- Joins a gearmotor, a sheet-metal carrier and a wheel's bearing housing on one axis. 1,200 a year.
- Datum: the gearbox's front face; z toward the wheel, mm.
- Gearbox: 42 in diameter, pilot 25 x 2.5, four M4 threads 8 deep on a 35 circle.
- Carrier: its face is at z -8.5, with a 42.4 hole and four 4.5 holes on a 50 circle, 45 degrees from the gearbox's threads.
- Housing: flange face at z 5, bore 32.02, four M4 threads in line with the carrier's holes.
- First bearing: face at z 7. Its outer ring must be held there; the inner ring, 23.8 outside, turns.
- A drive sleeve, 14 across flats, turns through the middle; an axle 20 in diameter begins at z 6.5.
- The assembly moves in a panel slot 62 wide.
- Torque up to 6 N m; spray.

Gearbox and wheel bearings must share one axis, so the faces that centre them belong on one piece. I turn it from 6061 bar and cut the 25 mm pilot bore and the 31.98 mm spigot in the same chucking. The rear socket, 42.4 mm wide and 8.5 mm deep, only clears the gearbox.

The spigot enters the housing by 2 mm and stops the first bearing at z 7. Its mouth is relieved to 28 mm, so it touches the outer ring and not the turning one.

The gearbox screws must disappear below the housing's flange face at z 5. So they have button heads, 2.2 mm high, which end at z 4.8; cap heads, 4 mm high, would reach z 6.6 and keep the flange from seating. Their heads sit in 8.2 mm pockets at z 2.6, which leaves 2.6 mm of metal under them and cuts the spigot's rim in four places. Four 4.5 mm holes between them let the carrier's screws run through to the housing.

The outside is 58 mm, 2 mm clear of the slot on each side. Anodising protects it from the spray.

CAD program (CadQuery, mm):

```python
"""Motor mount. Centres the gearbox by its pilot and the bearing housing by its seat; both are turned in one chucking."""

import cadquery as cq

M4_CLEAR = 4.5
MOTOR_FACE_Y = 122.5
GEARBOX_D = 42
PILOT_D = 25
MOTOR_PCD = 35
FRAME_T = 2.5
CARRIER_Y = 111.5
BEARING_D = 32
BEARING_AT = 7
SPIGOT_D = BEARING_D - 0.02
MOUNT_D = 58
MOUNT_PCD = 50
MOUNT_BORE = GEARBOX_D + 0.4
MOUNT_WALL = 5
EDGE = 0.5
MOUNT_FROM = CARRIER_Y + FRAME_T - MOTOR_FACE_Y
MOTOR_SCREW_SEAT, MOTOR_SCREW_POCKET_D = 2.6, 8.2
LIP_BORE = 29


def turned(points):
    """Half section (r, z) of a round piece."""
    return cq.Workplane("XZ").polyline(points).close()


def mount_outline():
    """Outside of the motor mount (r, z), from the end of its spigot back to the carrier."""
    spigot, r = SPIGOT_D / 2, MOUNT_D / 2
    return [(spigot - EDGE, BEARING_AT), (spigot, BEARING_AT - EDGE), (spigot, MOUNT_WALL), (r - EDGE, MOUNT_WALL), (r, MOUNT_WALL - EDGE), (r, MOUNT_FROM + EDGE), (r - EDGE, MOUNT_FROM)]


def mount_socket():
    """Where the gearbox lies in it (r, z), from the mouth to the pilot's bore."""
    r, pilot = MOUNT_BORE / 2, PILOT_D / 2
    return [(r + EDGE, MOUNT_FROM), (r, MOUNT_FROM + EDGE), (r, 0), (pilot + EDGE, 0), (pilot, EDGE)]


def mount_mouth():
    """The spigot is relieved inside (r, z), so that it touches the bearing's outer ring only."""
    relief = (LIP_BORE - PILOT_D) / 2 - EDGE
    return [(PILOT_D / 2 + relief, BEARING_AT), (PILOT_D / 2, BEARING_AT - relief)]


mount = (
    turned([*mount_outline(), *mount_socket(), *mount_mouth()[::-1]])
    .revolve(360, (0, 0, 0), (0, 1, 0))
    .copyWorkplane(cq.Workplane("XY", origin=(0, 0, BEARING_AT)))
    .polarArray(MOTOR_PCD / 2, 0, 360, 4)
    .cboreHole(M4_CLEAR, MOTOR_SCREW_POCKET_D, BEARING_AT - MOTOR_SCREW_SEAT, BEARING_AT)
    .copyWorkplane(cq.Workplane("XY", origin=(0, 0, BEARING_AT)))
    .polarArray(MOUNT_PCD / 2, 45, 360, 4)
    .hole(M4_CLEAR)
)

result = mount
```
